Please draw the lower lid of a splash-proof servo; 50,000 are needed yearly. It closes the case, carries the control board and takes the heads of the case screws.

Take the joint face as z = 0, z up into the case, x from mid-length. The case is 40.4 × 20 mm, corners R1. Its opening is an oval of R8.7 about x = ±10.5, 1 mm deep, with a 0.6 mm seal cord round it in a gland 0.43 deep. M2 × 32 pan-head screws, heads Ø3.2 × 1, go up at (±17.9, ±7.8) and need 5.5 mm in threads that start at z = 25.3.

The Ø17 motor at x = −8.55 ends at z = 0.4, its tail and wires at −0.8. The board's underside is at z = 7, pressed down by foam, and is free of parts at (1.7, ±7.3) and (15.2, ±5.7). A grommet 8 mm wide sits inside the +x end, from x = 17.4 outward, with its underside at z = 0.43. The servo is to be 45.5 mm tall and its shaft ends at z = 43.1, so you may go down to z = −2.4.

The lid is a PA6-GF30 moulding, pulled straight, because the lip and the board's supports then come with it at no extra work.

The plate is 2.4 mm thick. Corner recesses 1.4 mm deep leave 1 mm under each screw head, which puts 5.7 mm of screw into the threads and sinks the heads 0.4 mm below the surface. Inside, the floor is hollowed to 1.2 mm, which clears the motor's wires by 0.4 mm.

An oval lip of R8.64, 0.7 mm high, locates the lid with 0.06 mm of play and backs the seal cord. It is left out beside the motor. Under the grommet it runs on at 0.43 mm, so the cord keeps its support there. Four drafted posts, 1.8 mm at the foot, carry the board at its free spots. The gate sits in a shallow dimple, where its stub stays 0.2 mm below the outer face.

CAD program (FreeCAD, mm):

```python
"""Bottom cover. Its outer face is at z = 0 here, so the joint face is at z = 2.4."""

import math

import FreeCAD as App
import Part
from FreeCAD import Vector

LENGTH = 40.4
WIDTH = 20
CORNER_R = 1
BOTTOM_H = 2.4
OUTPUT_X = 10.5
SCREW_X, SCREW_Y, SCREW_HOLE = 17.9, 7.8, 2.2
INNER_DRAFT = 0.5
SPIGOT_R = 8.64
GLAND_DEPTH = 0.43
RECESS, RECESS_R, RECESS_DEPTH = 4.6, 2.2, 1.4
DIMPLE_R, DIMPLE_DEPTH, GATE_D, GATE_Z = 3, 0.35, 1, 0.2
FLOOR, LIP_H, LIP_IN_R = 1.2, 0.7, 7.5
REST_D, RESTS = 1.8, [(x, side * y) for x, y in ((1.7, 7.3), (15.2, 5.7)) for side in (-1, 1)]  # posts that carry the board
LIP_GAP_L = 6.6  # the lip is left out on both sides of the motor
# Module and teeth; the gears serve here only to place the motor
MOTOR_PINION, FIRST_WHEEL = (0.3, 9), (0.3, 48)
THIRD_PINION, OUTPUT_WHEEL = (0.5, 9), (0.5, 33)


def centres(pinion, wheel):
    module, teeth = pinion
    return module * (teeth + wheel[1]) / 2


CENTRE_X = OUTPUT_X - centres(THIRD_PINION, OUTPUT_WHEEL)
MOTOR_X = CENTRE_X - centres(MOTOR_PINION, FIRST_WHEEL)
LEAD_IN = 0.2
DECK_Z = 22.8
DECK_T = 1.8
SEAT_FLOOR = 1
MOTOR_GAP = 0.2
DECK_TOP = DECK_Z + DECK_T
LOWER_WIDTH = 3
LOWER_Z = DECK_TOP - LOWER_WIDTH
MOTOR_D = 17
POT_H = 6
POT_Z = LOWER_Z - SEAT_FLOOR
BOARD_T = 1
PAD_T = 6
PAD_SQUEEZE = 0.3
BOARD_TOP = POT_Z - POT_H - PAD_T * (1 - PAD_SQUEEZE)
BOARD_Z = BOARD_TOP - BOARD_T
CATCH_W = 8
CATCH_L = 2.8
CORNERS = [(sx * SCREW_X, sy * SCREW_Y) for sx in (1, -1) for sy in (-1, 1)]


def box(length, width, height, x=0, y=0, z=0):
    """A box centred on x and y that stands on z."""
    return Part.makeBox(length, width, height, Vector(x - length / 2, y - width / 2, z))


def rounded_box(length, width, height, r, x=0, y=0):
    """A box on z = 0 with rounded upright edges."""
    block = box(length, width, height, x, y)
    return block.makeFillet(r, [e for e in block.Edges if e.BoundBox.ZLength > height / 2])


def oval(r, z=0, left=-OUTPUT_X):
    """A slot from `left` to the output axis."""
    right = OUTPUT_X
    return Part.Face(Part.Wire([
        Part.LineSegment(Vector(left, -r, z), Vector(right, -r, z)).toShape(),
        Part.Arc(Vector(right, -r, z), Vector(right + r, 0, z), Vector(right, r, z)).toShape(),
        Part.LineSegment(Vector(right, r, z), Vector(left, r, z)).toShape(),
        Part.Arc(Vector(left, r, z), Vector(left - r, 0, z), Vector(left, -r, z)).toShape(),
    ]))


cover = rounded_box(LENGTH, WIDTH, BOTTOM_H, CORNER_R)
for sx in (-1, 1):
    for sy in (-1, 1):
        cover = cover.cut(rounded_box(2 * RECESS, 2 * RECESS, RECESS_DEPTH, RECESS_R, sx * LENGTH / 2, sy * WIDTH / 2))
for x, y in CORNERS:
    cover = cover.cut(Part.makeCylinder(SCREW_HOLE / 2, BOTTOM_H, Vector(x, y, 0)))
cover = cover.cut(Part.makeSphere(DIMPLE_R, Vector(0, 0, DIMPLE_DEPTH - DIMPLE_R)))
cover = cover.fuse(Part.makeCylinder(GATE_D / 2, DIMPLE_DEPTH, Vector(0, 0, GATE_Z))).removeSplitter()

# The lip locates the cover and carries the seal. It runs on under the grommet at the gland's depth, and clears the motor
lip = oval(SPIGOT_R, BOTTOM_H).extrude(Vector(0, 0, LIP_H))
lip = lip.makeChamfer(LEAD_IN, [e for e in lip.Edges if e.CenterOfMass.z > BOTTOM_H + LIP_H - 0.01])
cover = cover.fuse(lip).removeSplitter()
cover = cover.cut(oval(LIP_IN_R, FLOOR).extrude(Vector(0, 0, BOTTOM_H + LIP_H)))
cover = cover.cut(box(2 * CATCH_L + 2, CATCH_W + 0.4, LIP_H, LENGTH / 2, 0, BOTTOM_H + GLAND_DEPTH))
cover = cover.cut(Part.makeCylinder(MOTOR_D / 2 + MOTOR_GAP, LIP_H, Vector(MOTOR_X, 0, BOTTOM_H)))
cover = cover.cut(box(LIP_GAP_L, WIDTH, LIP_H, MOTOR_X, 0, BOTTOM_H))
cover = cover.cut(Part.makeCylinder(MOTOR_D / 2 - MOTOR_GAP, BOTTOM_H, Vector(MOTOR_X, 0, FLOOR)))

# Four posts carry the board where it has no parts
post_h = BOARD_Z - FLOOR
post_top_r = REST_D / 2 - post_h * math.tan(math.radians(INNER_DRAFT))
posts = [Part.makeCone(REST_D / 2, post_top_r, post_h, Vector(x, y, FLOOR)) for x, y in RESTS]
cover = cover.multiFuse(posts).removeSplitter()

result = cover
Part.show(result)
```
